Hang a lift motor under a survey drone's boom without cutting the boom, which runs on to carry the tail. The boom is a carbon tube of 24.9 mm outside diameter. From the point where the rotor's axis crosses the tube's, there is a 3.1 mm hole in the tube's underside 28 mm aft, for a 3 × 6 mm dowel that fixes the rotor's angle. The motor has a 52 mm base with four M4 threads on a 30 mm circle, is held by button-head screws 2.2 mm high, and gives 78 N upward and up to 2.5 N m. Caps close over the tube from above, 24 mm long each, with M3 screws 35 mm apart across and 14 mm along. A fairing needs two M3 threads. 80 a year.

A cradle under the tube with half a clamp at each end keeps the boom whole and puts the motor midway between two supports. I mill it from 7075-T6, whose strength suits the M3 threads, in two set-ups.

It is 42 × 80 mm. Each end has a half bore for the tube, 24.9 mm across and 24 mm long, and four threads for its cap. Between them the block is cut down to rails 9 mm high, with a 29.6 × 32 mm pocket that leaves a 4 mm plate for the motor.

The drop from tube axis to motor face is 17 mm. The screw heads then stand 10.8 mm below the axis, and the tube's round side passes them with about 0.4 mm to spare. It also leaves 4.5 mm of metal under the tube at the clamps. Sideways the heads, 7.6 mm across, would have only 0.09 mm to the walls of a 29 mm pocket, less than the 0.15 mm that the screws can shift in their holes. The pocket is therefore 29.6 mm wide, which gives them 0.39 mm and leaves 1.2 mm of wall beside the fairing's threads.

The dowel is pressed into a 2.98 mm hole in the aft clamp. The fairing's threads are in the rails, level with the rotor's axis.

The part in CadQuery (millimetres):

```python
"""Rear motor mount. A cradle under the arm, whose axis is y, with half a tube clamp at each end."""

import cadquery as cq

DOWEL_PRESS = 2.98  # ISO 2338; it sets the mount's angle round the tube
TUBE_PLAY = 0.1  # ground carbon tubes are this much under size
BOOM = (25, 23)

MOUNT_HALF = 21
MOUNT_SCREW_X = 17.5
MOUNT_CLAMP = (40, 64)
MOUNT_SCREW_Y = (45, 59)
MOUNT_PLATE = 4
MOUNT_RAIL = 9
MOUNT_POCKET = 14.8
MOUNT_CORNER = 5
MOUNT_CENTRE = 12

# the rear motor's mount, under the unbroken arm
CRADLE_DROP = 17
CRADLE_HALF = 40

MOTOR_PCD = 30
MOTOR_HOLE = 4.3

CAP_LENGTH, CAP_Y = MOUNT_CLAMP[1] - MOUNT_CLAMP[0], sum(MOUNT_CLAMP) / 2
CAP_SCREWS = [(s * MOUNT_SCREW_X, y - CAP_Y) for s in (1, -1) for y in MOUNT_SCREW_Y]
ARM_D = BOOM[0] - TUBE_PLAY
CRADLE_CAP_Y = CRADLE_HALF - CAP_LENGTH / 2
CRADLE_TAPS = [(x, y + end * CRADLE_CAP_Y) for end in (-1, 1) for x, y in CAP_SCREWS]
NACELLE_TAPS = [(s * MOUNT_SCREW_X, 0) for s in (1, -1)]

between = CRADLE_HALF - CAP_LENGTH

arm = cq.Workplane("XZ").circle(ARM_D / 2).extrude(CRADLE_HALF, both=True)
gap = (
    cq.Workplane("XY", origin=(0, 0, MOUNT_RAIL - CRADLE_DROP))
    .rect(2 * MOUNT_HALF, 2 * between)
    .extrude(CRADLE_DROP - MOUNT_RAIL)
)
pocket = (
    cq.Workplane("XY", origin=(0, 0, MOUNT_PLATE - CRADLE_DROP))
    .rect(2 * MOUNT_POCKET, 2 * between)
    .extrude(CRADLE_DROP)
    .edges("|Z")
    .fillet(MOUNT_CORNER)
)

mount = (
    cq.Workplane("XY")
    .rect(2 * MOUNT_HALF, 2 * CRADLE_HALF)
    .extrude(-CRADLE_DROP)
    .edges("|Z")
    .fillet(2)
    .cut(arm)
    .cut(gap)
    .cut(pocket)
)

mount = (
    mount.polarArray(MOTOR_PCD / 2, 45, 360, 4)
    .hole(MOTOR_HOLE)
    .pushPoints(NACELLE_TAPS)
    .hole(3)
    .pushPoints([(0, 0)])
    .hole(MOUNT_CENTRE)
    .pushPoints([(0, CRADLE_CAP_Y)])
    .hole(DOWEL_PRESS)
    .pushPoints(CRADLE_TAPS)
    .cboreHole(2.5, 3, MOUNT_RAIL)  # the core holes go through
)

result = mount
```
